A short block, fixed to a slide table's housing, carries the moving table on two circuits of 3 mm balls. Please design it.

Datum: the housing's seat is z = 0, the table's centre line y = 0, the block's middle x = 0. The table is an inverted channel, 30 mm wide inside, with its ceiling at z = 7. Its raceways hold the loaded balls at y = ±14.6, z = 3.6. End covers turn the balls round to y = ±9 at the same height; each is held by two M2 screws at y = ±4.5, z = 3.6, and located by two 3.8 mm spigots, 0.7 mm long, about those screws.

The seat is the floor of a groove in the housing, 28.46 mm wide, 0.5 mm deep and open at both ends; the block is pushed against one flank while its screws are tightened. Two M5 screws come up from the housing at x = ±11 and reach z = 6. The heads of station bolts, 8.5 mm across, must pass down at x = ±22. Length is limited to 68 mm by the end plate.

Static pitch moment is 43 N m. The guide is greased and works in a dusty hall. We need 3,000 a year.

The ball contacts set the material: 420 stainless, milled from flat bar, hardened to 55 HRC and ground on the raceways.

A length of 62 mm takes 21 loaded balls a side at 3.02 mm pitch. At 43 N m the end balls see 43,000 × 30.2 / 14,045 = 92 N vertically, or 131 N along contacts at 45 degrees. The raceways are gothic arches of 1.6 mm radius with a grease groove at the apex, so one row resists load in both directions.

The section is 28.4 × 6.5 mm, with 0.06 mm of play in the housing's groove, clearing the table by 0.8 mm at each side and 0.5 mm above. Return passages of 3.4 mm are drilled from both ends; 1.2 mm of steel remains above them and 1.9 mm below. All ball openings are countersunk to 3.8 mm, so that no ball catches on an edge.

Two M5 threads run right through, and two 9.5 mm holes pass the station bolts. The M5 threads are countersunk to 5.6 mm at both ends, before the block is hardened. A lead-in only on top would not help their screws, which enter from the seat, where a raised first thread would also keep the block from lying flat. Recesses of 3.9 mm at the M2 threads take the covers' spigots.

The part in build123d (millimetres):

```python
"""Guide block. Its seat, z = 0 in the brief, lies at z = 36.5 here; x and y are as in the brief."""

import math
from build123d import *

PITCH = {2: 0.4, 2.5: 0.45, 3: 0.5, 4: 0.7, 5: 0.8, 6: 1}  # ISO 261 coarse threads
EDGE = 0.3  # broken edges and lead-ins
HOLE_PITCH = 44
MOUNT_X = [30 + k * HOLE_PITCH for k in range(4)]
ACCESS_D = 9.5
BALL = 3
BALL_Y = 14.6
BALL_Z = 40.1
TURN_R = 2.8
PASSAGE_D = 3.4
RETURN_Y = BALL_Y - 2 * TURN_R
ARCH_R, ARCH_GROOVE = 1.6, (0.6, 0.3)  # gothic arches of 0.53 ball diameters that touch at 45 degrees, and the grease groove at their apex
ARCH_SHIFT = (ARCH_R - BALL / 2) * math.sin(math.radians(45))
RACE_MOUTH = 3.8  # the lead-in of raceways and return passages
BLOCK_MID, BLOCK_L, BLOCK_W, SEAT_Z, BLOCK_TOP = (MOUNT_X[0] + MOUNT_X[1]) / 2, 62, 28.4, 36.5, 43
BLOCK_SCREW_X = (-11, 11)
CAP_SCREW_Y = 4.5
CAP_TAP = (2, 3.8, 4.8)
CAP_BOSS = 3.8
CAP_RECESS = (CAP_BOSS + 0.1, 0.8)


def outline(points):
    """A face through (u, v) corners; a third number rounds that corner."""
    clockwise = sum(a[0] * b[1] - a[1] * b[0] for a, b in zip(points, points[1:] + points[:1])) < 0
    with BuildSketch() as face:
        Polygon(*[p[:2] for p in (points[::-1] if clockwise else points)], align=None)
        for u, v, radius in (p for p in points if len(p) == 3):
            fillet(face.vertices().sort_by_distance((u, v, 0))[0], radius)
    return face.sketch


def mirrored(half):
    """The whole outline from its half at positive u."""
    return half + [(-p[0], *p[1:]) for p in reversed(half)]


def turned(profile):
    """A solid of revolution from (radius, z) corners."""
    with BuildPart() as solid:
        revolve(Plane.XZ * outline(profile), Axis.Z)
    return solid.part


def along_x(x, y, z, way=1):
    """A place whose z axis points along the stroke and whose x axis lies across it."""
    return Location(Plane((x, y, z), x_dir=(0, 1, 0), z_dir=(way, 0, 0)))


def tapped(d, depth, drilled):
    """The room of a countersunk blind thread, down from z = 0."""
    core = (d - PITCH[d]) / 2
    return turned([(0, 0), (d / 2 + 0.2, 0), (d / 2, -0.2), (d / 2, -depth), (core, -depth), (core, -drilled), (0, -drilled - core * math.tan(math.radians(20)))])


def bored(d, depth, edge=EDGE):
    """The room of a flat-bottomed hole with a lead-in, down from z = 0."""
    return turned([(0, 0), (d / 2 + edge, 0), (d / 2, -edge), (d / 2, -depth), (0, -depth)])


def raceways(way):
    """The sections of both gothic arches; way is 1 where their apexes point away from the centre line."""
    with BuildSketch() as arch:
        with Locations((-ARCH_SHIFT, ARCH_SHIFT)):
            Circle(ARCH_R)
        with Locations((-ARCH_SHIFT, -ARCH_SHIFT)):
            Circle(ARCH_R, mode=Mode.INTERSECT)
        Rectangle(BALL / 2 + ARCH_GROOVE[1], ARCH_GROOVE[0], align=(Align.MIN, Align.CENTER))
    return [Pos(side * BALL_Y, BALL_Z) * Rot(Z=90 - 90 * side * way) * arch.sketch for side in (-1, 1)]


def lead_in(d):
    """The room of a 90 degree countersink, down from z = 0."""
    return turned([(0, 0), (d / 2, 0), (0, -d / 2)])


with BuildPart() as block:
    with BuildSketch(Plane.YZ):
        add(outline(mirrored([(BLOCK_W / 2, SEAT_Z), (BLOCK_W / 2, BLOCK_TOP)])))
        add(raceways(-1), mode=Mode.SUBTRACT)
        with Locations((-RETURN_Y, BALL_Z), (RETURN_Y, BALL_Z)):
            Circle(PASSAGE_D / 2, mode=Mode.SUBTRACT)
    extrude(amount=BLOCK_L / 2, both=True)
    for d, places in ((ACCESS_D, [x - BLOCK_MID for x in MOUNT_X[:2]]), (5, BLOCK_SCREW_X)):
        with Locations(*[(x, 0, BLOCK_TOP) for x in places]):
            add(bored(d, BLOCK_TOP - SEAT_Z), mode=Mode.SUBTRACT)
    with Locations(*[Pos(x, 0, SEAT_Z) * Rot(X=180) for x in BLOCK_SCREW_X]):  # the screws enter from the seat, and no raised thread may lift the block
        add(lead_in(5 + 2 * EDGE), mode=Mode.SUBTRACT)
    with Locations(*[along_x(way * BLOCK_L / 2, y, BALL_Z, way) for way in (-1, 1) for y in (-CAP_SCREW_Y, CAP_SCREW_Y)]):
        add([tapped(*CAP_TAP), bored(*CAP_RECESS, 0.1)], mode=Mode.SUBTRACT)
    with Locations(*[along_x(way * BLOCK_L / 2, side * y, BALL_Z, way) for way in (-1, 1) for side in (-1, 1) for y in (RETURN_Y, BALL_Y)]):
        add(lead_in(RACE_MOUTH), mode=Mode.SUBTRACT)

result = block.part
```
